We need the frame that holds three fans side by side in a plug-in tray; 20,000 a year. Datum: outlet plane at the middle fan's axis, x sideways, y toward the inlet, z up.

- Fans: 60 mm square over their 4 mm flanges, waisted between them, 38 deep, axes at x = 0 and ±61, motor hubs 33.5 wide. They drop in from above. Screws 5 x 10, countersunk head 6.5, on a 50 mm square, both faces.
- Wire guards on the inlet faces, 1.6 thick at the screws and 2.7 over the rings.
- A connector at x = 25, z = 25 begins at y = 9.3.
- Bay walls: x = ±92.5, y = -0.2 and 42.3; floor at z = 36.8.
- Below: a flat steel roof at z = -31.5, with 3 mm pegs, 0.4 high, at x = ±30.5, y = 13.
- A bracket inside each end takes M3 countersunk screws, small head 4.6, at y = 12.8 and 26.8, z = 24.4.

Air leaves through the front, where a 12 mm finger must not pass. Contacts press down with 20 N. Earth must pass from the bracket to the roof.

The fans span 182 mm in a 185 mm bay, so each side has 1.5 mm for wall and play. Galvanised steel of 0.8 mm, 184.4 over the ends, leaves 0.4 inside and 0.3 outside. A progressive die makes it in one piece, with reliefs where folds meet.

Each grille has 1.6 mm webs, a ring and a 23.4 mm disc. The widest gap is 10.1 mm, which stops the finger, and the disc hides before the hub. Ten countersunk holes take the front screws. The middle fan's upper two are left out, as the right one would hit the connector.

Ears folded in behind the outer fans catch their outer inlet screws. They stand 1.9 mm off the fans, so the guards slide under with 0.3 to spare.

A foot 22 mm deep and two heels stand on the roof and are spot welded to it. Two 3.2 mm holes drop over the pegs and locate the frame for welding.

CAD program (CadQuery, mm):

```python
"""Carrier. Origin: on the grille face, at the middle fan's axis."""

import math

import cadquery as cq

T = 0.8
BEND_R = 0.8
TAB_R = 2
KNEE = BEND_R + T  # outside radius of a fold
M3_CLEAR = 3.4
M3_HEAD = 4.6
FAN = 60
FAN_HOLES = 50
FAN_PITCH = 61
FAN_DEPTH = 38
FAN_SCREW_CLEAR = 5.4
FAN_SCREW_HEAD = 6.5
GUARD_WIRE = 1.6
WIDTH, ABOVE_AXIS, BELOW_AXIS, RELIEF = 184.4, 35, 31.5, 2
EAR_PLAY = 0.3
DEPTH = T + FAN_DEPTH + GUARD_WIRE + EAR_PLAY + T
MOUTH_D, MOUTH_FLATS, RING_D, DISC_D, WEB, WEB_R = 62.4, 56.6, 46.8, 23.4, 1.6, 1.2
EAR_W, EAR_FROM_AXIS, EAR_CHAMFER = 11.5, 19, 4
FOOT_DEPTH = 22
PEG_HOLE_D = 3.2
PEG_Y = 13
HEEL_Y, HEEL_L, HEEL_W = 31, 13, 13
BOX_TOP = 12.5
BOARD_T = 1.6
LEG_HOLE = 8
LEG_PITCH = 14
FAN_Z = BOX_TOP + BELOW_AXIS
MID_Y = T + FAN_DEPTH / 2
BOARD_Z = FAN_Z + FAN / 2  # the connector's board bears on the middle fan's flanges
BRACKET_TOP = BOARD_Z + BOARD_T + T
FAN_XS = (-FAN_PITCH, 0, FAN_PITCH)
CORNERS = [(x + dx * FAN_HOLES / 2, dz * FAN_HOLES / 2) for x in FAN_XS for dx in (-1, 1) for dz in (-1, 1)]
FRONT_SCREWS = [(x, z) for x, z in CORNERS if z < 0 or abs(x) > FAN / 2]
EAR_X = FAN_PITCH + FAN_HOLES / 2
PEGS = [(side * FAN_PITCH / 2, PEG_Y) for side in (-1, 1)]
LEG_SCREWS = [(MID_Y + side * LEG_PITCH / 2, BRACKET_TOP - LEG_HOLE) for side in (-1, 1)]
X, Y, Z = cq.Vector(1, 0, 0), cq.Vector(0, 1, 0), cq.Vector(0, 0, 1)


def span(x0, x1, y0, y1, z0, z1):
    """A box between limits."""
    return cq.Workplane("XY", origin=(x0, y0, z0)).box(x1 - x0, y1 - y0, z1 - z0, centered=False)


def fold(centre, start, end, length):
    """A square fold of the sheet, which turns about its centre from one direction to the other."""
    mid = math.sqrt(0.5)
    return (
        cq.Workplane(cq.Plane(centre, start, start.cross(end)))
        .moveTo(BEND_R, 0)
        .lineTo(KNEE, 0)
        .threePointArc((KNEE * mid, KNEE * mid), (0, KNEE))
        .lineTo(0, BEND_R)
        .threePointArc((BEND_R * mid, BEND_R * mid), (BEND_R, 0))
        .close()
        .extrude(length / 2, both=True)
    )


def grille():
    """The eight openings before one fan."""
    return (
        cq.Sketch()
        .circle(MOUTH_D / 2)
        .rect(MOUTH_FLATS, MOUTH_FLATS, mode="i")
        .circle(RING_D / 2, mode="s")
        .circle(RING_D / 2 - WEB)
        .circle(DISC_D / 2, mode="s")
        .rect(FAN, WEB, mode="s")
        .rect(WEB, FAN, mode="s")
        .vertices()
        .fillet(WEB_R)
    )


side, low = WIDTH / 2, -BELOW_AXIS + RELIEF
heel_ys = (HEEL_Y - HEEL_L / 2, HEEL_Y + HEEL_L / 2)

# grille plate
carrier = span(0, side - KNEE, 0, T, low, ABOVE_AXIS).union(
    span(0, side - RELIEF, 0, T, -BELOW_AXIS + KNEE, low)
)
carrier = carrier.union(fold((side - KNEE, KNEE, (low + ABOVE_AXIS) / 2), -Y, X, ABOVE_AXIS - low))

# end wall
carrier = carrier.union(span(side - T, side, KNEE, DEPTH - KNEE, low, ABOVE_AXIS))
carrier = carrier.union(span(side - T, side, *heel_ys, -BELOW_AXIS + KNEE, low))
carrier = carrier.union(fold((side - KNEE, HEEL_Y, -BELOW_AXIS + KNEE), X, -Z, HEEL_L))

# stands the end wall on the roof below
heel = span(side - HEEL_W, side - KNEE, *heel_ys, -BELOW_AXIS, -BELOW_AXIS + T)
carrier = carrier.union(heel.edges("|Z and <X").fillet(TAB_R))

for z0, z1 in ((low, -EAR_FROM_AXIS), (EAR_FROM_AXIS, ABOVE_AXIS)):  # ears behind the outer fan
    carrier = carrier.union(fold((side - KNEE, DEPTH - KNEE, (z0 + z1) / 2), X, Y, z1 - z0))
    ear = (
        span(side - EAR_W, side - KNEE, DEPTH - T, DEPTH, z0, z1)
        .edges("|Y and <X")
        .filter(lambda tip: tip.Center().z > low + T)
        .chamfer(EAR_CHAMFER)
    )
    carrier = carrier.union(ear)

carrier = carrier.union(fold(((side - RELIEF) / 2, KNEE, -BELOW_AXIS + KNEE), -Y, -Z, side - RELIEF))
foot = span(0, side - RELIEF, KNEE, FOOT_DEPTH, -BELOW_AXIS, -BELOW_AXIS + T)
carrier = carrier.union(foot.edges("|Z and >X and >Y").fillet(TAB_R))

carrier = (
    carrier.copyWorkplane(cq.Workplane("YZ", origin=(side, 0, 0)))
    .pushPoints([(y, z - FAN_Z) for y, z in LEG_SCREWS])
    .cskHole(M3_CLEAR, M3_HEAD, 90, T)
)
carrier = carrier.mirror("YZ", union=True)

openings = cq.Workplane("XZ").placeSketch(grille()).extrude(-T)
for x in FAN_XS:
    carrier = carrier.cut(openings.translate((x, 0, 0)))

carrier = (
    carrier.copyWorkplane(cq.Workplane("XZ"))
    .pushPoints(FRONT_SCREWS)
    .cskHole(FAN_SCREW_CLEAR, FAN_SCREW_HEAD, 90, T)
)
carrier = (
    carrier.copyWorkplane(cq.Workplane("ZX", origin=(0, DEPTH, 0)))
    .rarray(FAN_HOLES, 2 * EAR_X, 2, 2)
    .cskHole(FAN_SCREW_CLEAR, FAN_SCREW_HEAD, 90, T)
)
carrier = (
    carrier.copyWorkplane(cq.Workplane("XY", origin=(0, 0, -BELOW_AXIS + T)))
    .pushPoints(PEGS)
    .hole(PEG_HOLE_D, T)
)

result = carrier
```
